- Base of a stand that carries a counterweight's rope sheave on a column's top plate.
- Datum: x from midway between the two ropes, y from the column's axis, z from the plate.
- Two upright side plates, each 6 mm thick and 72 mm apart over their outsides, stand on it from y = 52 to 122.
- Load: 1,690 N downward at y = 170, in front of the foot, at steady speed. A hard stop can more than double it.
- At y = 60 both ropes pass down, 24 mm apart. Their 14 mm end fittings must go through at assembly.
- A belt guard begins at y = 138.
- Motor leads hang behind the stand near y = −60 and need tying about 65 mm up.
- One per robot, 60 a year.

The load hangs in front of the foot, so the foot must reach well back to hold the stand down. I use 8 mm S235, laser-cut and folded once into an angle, to which the side plates are welded.

The base is 120 mm wide and runs from y = −40 to 126, which leaves the guard 12 mm. Four M8 screws sit at y = 5 and 108. Tipping about the front edge makes 1,690 × 0.044 = 74 N·m. The rear pair alone would hold that with about 310 N each. At x = ±49 the screw heads clear the side plates.

A slot of 40 × 16 mm passes both ropes with their end fittings on. The upturned back, 78 mm high, has two 10.5 mm holes where the motor leads are tied.

The part in CadQuery (millimetres):

```python
"""Sheave foot."""

import cadquery as cq

COLUMN_BEND = 10
ROPE_PITCH = 24
ROPE_HOLE = 16
SHEAVE_Y = 170
SHEAVE_R = 110
STAND_Y = (-40, 126)
STAND_H = 78
STAND_FOOT_W = 120
STAND_FOOT_T = 8
STAND_BOLTS, TIE_HOLES = [(x, y) for x in (-49, 49) for y in (5, 108)], [(-48, 64), (48, 64)]
WEIGHT_Y = SHEAVE_Y - SHEAVE_R
CLEAR = {4: 4.5, 5: 5.5, 6: 6.6, 8: 9, 10: 11, 12: 13.5, 16: 17.5}


def make_sheave_foot():
    (y0, y1), t = STAND_Y, STAND_FOOT_T
    bend = t + COLUMN_BEND
    return (
        cq.Workplane("YZ")
        .moveTo(y0, STAND_H)
        .lineTo(y0, bend)
        .tangentArcPoint((y0 + bend, 0), relative=False)
        .lineTo(y1, 0)
        .lineTo(y1, t)
        .lineTo(y0 + bend, t)
        .tangentArcPoint((y0 + t, bend), relative=False)
        .lineTo(y0 + t, STAND_H)
        .close()
        .extrude(STAND_FOOT_W / 2, both=True)
        .copyWorkplane(cq.Workplane("XY"))
        .center(0, WEIGHT_Y)
        .slot2D(ROPE_PITCH + ROPE_HOLE, ROPE_HOLE)
        .cutBlind(t)
        .copyWorkplane(cq.Workplane("XY"))
        .pushPoints(STAND_BOLTS)
        .circle(CLEAR[8] / 2)
        .cutBlind(t)
        .copyWorkplane(cq.Workplane("XZ"))
        .pushPoints(TIE_HOLES)
        .circle(10.5 / 2)
        .cutBlind(-y0)
    )


result = make_sheave_foot()
```
